- Innermost rib of a sloping tail panel on an electric aircraft. It keeps the skins apart and ties them to two spars.
- Datum: the middle of the box between the spars, in the rib's own plane, square to the panel.
- The spars' outer faces stand about 486 mm apart. Both are channels open toward the rib, with 4 mm webs and 8 mm flanges 60 mm wide.
- The panel is about 155 mm deep outside near the middle, 135 mm at the front spar and 115 mm at the rear. Skins are 2 mm.
- Two 12 mm power cables and one 7 mm loom run outward through the datum.
- The tail rotor's thrust, up to 4.9 kN, travels along the spars; the rib only holds the section's shape.
- One in each panel, left and right: 100 a year.

Since the spars carry the thrust, this rib can be a light shear plate. I rout it from 6 mm phenolic laminate; a laser would char the edges, and they are what the glue holds. A flat plate has no hand, so the same piece turned over serves the opposite panel, and one program covers all 100.

The edges follow both skins, less a thin bond line. At each end the rib steps in to pass between the spar's flanges and reaches the web, so it is glued to skin, flange and web alike. The steps are rounded.

Three 76 mm holes, 115 mm apart, lighten it. The middle one lies on the datum and passes the cables with plenty of room. Above and below the holes about 29 mm of plate or more remains, even toward the shallower rear spar, which keeps the skins supported from spar to spar.

The model, in FreeCAD:

```python
"""Tail rib 1."""

import math

import FreeCAD as App
import Part
from FreeCAD import Vector

WING_SKIN = 2.0
BOND = 0.1  # bond line
FRAME = 6
CREST = 0.4
BLUNT = 3
WEB = 4
CAP = 8
REAR_CAP = 60
TAIL_ROOT_Z, TAIL_ELBOW = 1700, (2340, 2540)
TAIL_ROOT, TAIL_TIP = (3900, 5050, 165), (3490, 4320, 132)  # leading edge, trailing edge, thickness
TAIL_WEBS = ((4090, 3610), (4602, 4040))  # front and rear spar, at root and tip
TAIL_CENTRE = 280
TAIL_RIB_X = 750
POD_Z = 3520
AFT = Vector(0, 1, 0)


def polar(r, degrees, about=(0, 0)):
    return about[0] + r * math.cos(math.radians(degrees)), about[1] + r * math.sin(math.radians(degrees))


def between(a, b, t):
    return a + (b - a) * t


def steps(a, b, count):
    return [between(a, b, k / (count - 1)) for k in range(count)]


def outline(points):
    """A face; a point's third number rounds its corner, and a list of points is a curve of arcs through them."""
    arcs = []
    for before, p, after in zip(points[-1:] + points[:-1], points, points[1:] + points[:1]):
        if isinstance(p, list):
            q = [Vector(*at) for at in p]
            arcs += zip(q[0::2], q[1::2], q[2::2])
        else:
            at = Vector(p[0], p[1])
            u = (Vector(*before[-1][:2]) - at).normalize()
            v = (Vector(*after[0][:2]) - at).normalize()
            half = math.acos(u.dot(v)) / 2
            leg = p[2] / math.tan(half)
            middle = at + (u + v).normalize() * (p[2] / math.sin(half) - p[2])
            arcs.append((at + u * leg, middle, at + v * leg))
    edges = []
    for arc, following in zip(arcs, arcs[1:] + arcs[:1]):
        edges.append(Part.Arc(*arc).toShape())
        if (following[0] - arc[2]).Length > 1e-6:
            edges.append(Part.makeLine(arc[2], following[0]))
    return Part.Face(Part.Wire(edges))


def aerofoil(lead, trail, high, blunt, wall, stop):
    """Points (chordwise, height) of the room inside the wall, from the trailing edge over the top, round the nose and back."""
    crest = between(lead, trail, CREST)
    side = [(crest - (crest - lead - wall) * math.cos(a), (high - wall) * math.sin(a)) for a in steps(0, math.pi / 2, 7)]
    side += [(between(crest, trail, q), blunt + (high - blunt) * (1 - q ** 1.7) - wall) for q in steps(0, stop, 6)[1:]]
    return side[::-1] + [(u, -v) for u, v in side[1:]]


def closed(points):
    curve = Part.BSplineCurve()
    curve.interpolate(Points=points, Parameters=[float(k) for k in range(len(points))])
    edges = [curve.toShape(float(k), float(k + 2)) for k in range(0, len(points) - 1, 2)]
    return Part.Wire(edges + [Part.makeLine(points[-1], points[0])])


def skin_lines(room, plane, thickness):
    """Where the room's skin cuts both faces of a plate, as lines in the plate's own x and y."""
    local = room.transformed(plane.inverse().toMatrix())
    lines = []
    for z in (0, thickness):
        sheet = Part.makePlane(4000, 4000, Vector(-2000, -2000, z))
        for edge in local.common(sheet).Edges:
            points = edge.discretize(2 + int(edge.Length / 6))
            lines += [(a.x, a.y, b.x - a.x, b.y - a.y) for a, b in zip(points, points[1:])]
    return lines


def touch(lines, start, degrees, gap=BOND):
    """The point a bond line short of where a ray meets the skin."""
    dx, dy = polar(1, degrees)
    reach = []
    for x, y, ex, ey in lines:
        cross = dx * ey - dy * ex
        if abs(cross) > 1e-9 and 0 <= ((x - start[0]) * dy - (y - start[1]) * dx) / cross <= 1:
            reach.append(((x - start[0]) * ey - (y - start[1]) * ex) / cross)
    return polar(min(r for r in reach if r > 1) - gap, degrees, start)


TAIL_RUN = sum(TAIL_ELBOW) / 2
TAIL_SLOPE = (POD_Z - TAIL_ROOT_Z) / TAIL_RUN


def tail_row(x):
    """Leading edge, trailing edge, thickness and height of the chord at x, inboard of the elbow."""
    return (*(between(a, b, x / TAIL_RUN) for a, b in zip(TAIL_ROOT, TAIL_TIP)), TAIL_ROOT_Z + TAIL_SLOPE * x)


def tail_section(x, wall):
    lead, trail, thick, z = tail_row(x)
    upright = math.hypot(1, TAIL_SLOPE)  # what the slope adds to an upright thickness
    stop = 0.65 if wall > CAP else 0.985
    return closed([Vector(x, y, z + high * upright) for y, high in aerofoil(lead, trail, thick / 2, BLUNT, wall, stop)])


def tail_body(wall):
    """The room inside the tail, from the root to the elbow."""
    return Part.makeLoft([tail_section(x, wall) for x in (0, TAIL_ELBOW[0])], True, True)


def tail_web(front, x):
    root, tip = TAIL_WEBS[0 if front else 1]
    return between(root, tip, (x - TAIL_CENTRE) / (TAIL_ELBOW[1] - 20 - TAIL_CENTRE))


def rib_edges(room, plane, thickness, web, caps, height):
    """The lower and upper edge of a rib: bonded to the skins, and stepped into the spars' channels.

    web(front, inset, height) is the rib's x at that inset from a spar's outer face."""
    lines, inner = (skin_lines(room(wall), plane, thickness) for wall in (WING_SKIN, WING_SKIN + CAP))

    def under_cap(front, inset, way):
        level = height
        for _ in range(3):
            level = touch(inner, (web(front, inset, level), height), way)[1]
        return web(front, inset, level), level

    def backward(points):
        return [p[::-1] if isinstance(p, list) else p for p in points[::-1]]

    edges = []
    for way in (-90, 90):
        ends = []
        for front, cap in zip((True, False), caps):
            tongue = [under_cap(front, inset, way) for inset in steps(WEB + BOND, cap, 5)]
            ends.append([tongue, (web(front, cap + CAP, tongue[-1][1]), tongue[-1][1], 6.5)])
        skin = [touch(lines, (y, height), way, BOND / 2) for y in steps(ends[0][1][0], ends[1][1][0], 9)]
        edges.append([*ends[0], skin, *backward(ends[1])])
    return edges[0], backward(edges[1])


def tail_box(x):
    """The middle of the box between the tail's spars."""
    return Vector(x, (tail_web(True, x) + tail_web(False, x)) / 2, tail_row(x)[3])


def tail_rib_plane(x):
    """Square to the tail's box."""
    outward = (tail_box(x + 1) - tail_box(x)).normalize()
    aft = (AFT - outward * outward.y).normalize()
    return App.Placement(tail_box(x), App.Rotation(aft, outward.cross(aft), outward, "ZXY"))


plane = tail_rib_plane(TAIL_RIB_X)
thickness = FRAME
height = 0
cutouts = [Part.makeCylinder(76 / 2, thickness + 2, Vector(y, 0, -1)) for y in (-115, 0, 115)]


def web(front, inset, level):
    def reach(z):
        off = []
        for u in (0, 1):
            p = plane.multVec(Vector(u, level, z))
            off.append(p.y - tail_web(front, p.x) - (inset if front else -inset))
        return off[0] / (off[0] - off[1])
    return (max if front else min)(reach(0), reach(thickness))


lower, upper = rib_edges(tail_body, plane, thickness, web, (REAR_CAP, REAR_CAP), height)

result = outline(lower + upper).extrude(Vector(0, 0, thickness)).cut(cutouts)
Part.show(result)
```
